- The turning top of a drone motor: it joins magnet ring, shaft and propeller. Depths are measured down from the propeller's seat.
- Magnet ring: steel, 100 mm outside, 95 mm bore, upper edge at 25 mm.
- Shaft: 15.04 mm seat, with a 19 mm head, 2.8 mm high, that must not stand above the propeller's seat. The upper bearing's inner ring, 19 mm across, ends at 29 mm.
- Coil ends and bearing tube also reach up to 29 mm, and stand still.
- Propeller: driven by two 4 mm dowels on a 28 mm circle. Its cap pulls the shaft upward with 1.6 kN.
- A conical cover, 106 mm across, goes on top, with six M2.5 screws on a 94 mm circle.
- 10 N m peak, 3,600 rpm. The coils need cooling air.
- Rain and spray. 900 a year.

Everything here runs about one axis at 3,600 rpm, so the bell is turned first, then milled. 6061-T6 keeps it light.

The shaft's 15 mm bore gives a 0.04 mm press fit, which carries the cap's pull; a recess 3 mm deep sinks the head. The hub is 38 mm across. Its two dowel holes, 3.97 mm and 8 mm deep, take 10 N m / 0.028 m = 357 N each.

The spokes do the cooling. Twelve vanes, 3 mm thick and 12 mm high, fling air out through twelve slots in the rim, 17 mm wide. Fresh air follows up between the coils. The vanes' lower edge lies at 28 mm, 1 mm clear of the coil ends.

A spigot of 94.96 mm centres the magnet ring for bonding, under a shoulder that sets its height. The cover's threads sit in the rim between the slots.

The model, in FreeCAD:

```python
"""Bell. z points up, and the propeller's seat, from which depths are measured, lies at z = 72."""

import math
import FreeCAD as App
import Part
from FreeCAD import Vector

PITCH = {2.5: 0.45, 3: 0.5, 4: 0.7, 5: 0.8, 6: 1.0, 8: 1.25}
DOWEL_D = 4
DOWEL_HOLE = 3.97
BEARING = (15, 28, 7)
BEARING_Z = (5, 36)
CAN_BORE = 95
CAN_Z = (17.5, 47)
BELL_D, BELL_Z, BELL_LIP, BELL_TOP, HUB_D, PROP_Z = 104, 44, 49.5, 56, 38, 72
VANES, VANE_T, VANE_R, VENT_W = 12, 3, (20, 43.5), 17
COVER_PCD = 94
SHAFT_HEAD = (19, 3)
PROP_PCD = 28
DRIVE_PIN_DEPTH = 8


def polar(r, angle):
    return r * math.cos(math.radians(angle)), r * math.sin(math.radians(angle))


def circle_of(r, count, start=0):
    return [polar(r, start + 360 * i / count) for i in range(count)]


def drill_depth(d, depth):
    """How deep the core hole goes under a thread of that depth."""
    return depth + 3 * PITCH[d]


def tapped(d, depth):
    """A blind tapped hole, down from z = 0, to be subtracted."""
    core = drill_depth(d, depth)
    thread = Part.makeCylinder(d / 2, depth, Vector(0, 0, -depth))
    return thread.fuse(Part.makeCylinder((d - PITCH[d]) / 2, core, Vector(0, 0, -core))).removeSplitter()


def half_section(points):
    """Half of a round piece's section, from (radius, z) corners."""
    corners = [Vector(r, 0, z) for r, z in points]
    return Part.Face(Part.makePolygon(corners + corners[:1]))


BASE_TOP = BEARING_Z[1] + BEARING[2]


def sectors(radii, count, rib, start, corner, height):
    """Round-cornered windows between ribs that run outward from the axis, the first rib at start."""
    inner, outer = radii
    a_in, a_out = [180 / count - math.degrees(math.asin(rib / 2 / r)) for r in radii]
    p1, p2 = Vector(*polar(outer, -a_out), 0), Vector(*polar(outer, a_out), 0)
    p3, p4 = Vector(*polar(inner, a_in), 0), Vector(*polar(inner, -a_in), 0)
    outline = Part.Wire([
        Part.Arc(p1, Vector(outer, 0, 0), p2).toShape(),
        Part.LineSegment(p2, p3).toShape(),
        Part.Arc(p3, Vector(inner, 0, 0), p4).toShape(),
        Part.LineSegment(p4, p1).toShape(),
    ])
    window = Part.Face(outline).extrude(Vector(0, 0, height))
    window = window.makeFillet(corner, [e for e in window.Edges if e.BoundBox.ZLength > height / 2])
    return [window.rotated(Vector(0, 0, 0), Vector(0, 0, 1), start + 360 * (i + 0.5) / count) for i in range(count)]


BELL_OUTSIDE = [(SHAFT_HEAD[0] / 2, BASE_TOP), (SHAFT_HEAD[0] / 2, BELL_Z), (CAN_BORE / 2 - 0.52, BELL_Z), (CAN_BORE / 2 - 0.02, BELL_Z + 0.5), (CAN_BORE / 2 - 0.02, CAN_Z[1]),
                (BELL_D / 2, CAN_Z[1]), (BELL_D / 2, BELL_TOP), (HUB_D / 2, BELL_TOP), (HUB_D / 2, PROP_Z - 0.5), (HUB_D / 2 - 0.5, PROP_Z)]
BELL_INSIDE = [(SHAFT_HEAD[0] / 2 + 0.1, PROP_Z), (SHAFT_HEAD[0] / 2 + 0.1, PROP_Z - SHAFT_HEAD[1]), (BEARING[0] / 2 + 0.5, PROP_Z - SHAFT_HEAD[1]),
               (BEARING[0] / 2, PROP_Z - SHAFT_HEAD[1] - 0.5), (BEARING[0] / 2, BASE_TOP)]
COVER_SCREWS, DRIVE_PINS = circle_of(COVER_PCD / 2, 6, 45), circle_of(PROP_PCD / 2, 2, 45)

# its vanes are spokes, and pump air out under the cover; with ring and shaft it is balanced to G 2.5 by epoxy putty between them
bell = half_section(BELL_OUTSIDE + BELL_INSIDE).revolve(Vector(0, 0, 0), Vector(0, 0, 1), 360)
bell = bell.cut(sectors(VANE_R, VANES, VANE_T, 180 / VANES, 2.6, PROP_Z))

vent = Part.makeBox(16, VENT_W, 10, Vector(VANE_R[1] + 6 - 8, -VENT_W / 2, BELL_LIP))
bell = bell.cut([vent.rotated(Vector(0, 0, 0), Vector(0, 0, 1), 360 * i / VANES) for i in range(VANES)])

screw_hole = tapped(2.5, 5)
bell = bell.cut([screw_hole.translated(Vector(x, y, BELL_TOP)) for x, y in COVER_SCREWS])

for d, depth in ((DOWEL_HOLE, DRIVE_PIN_DEPTH), (DOWEL_D - 0.2, DRIVE_PIN_DEPTH + 1.5)):
    bell = bell.cut([Part.makeCylinder(d / 2, depth, Vector(x, y, PROP_Z - depth)) for x, y in DRIVE_PINS])

result = bell.removeSplitter()
Part.show(result)
```
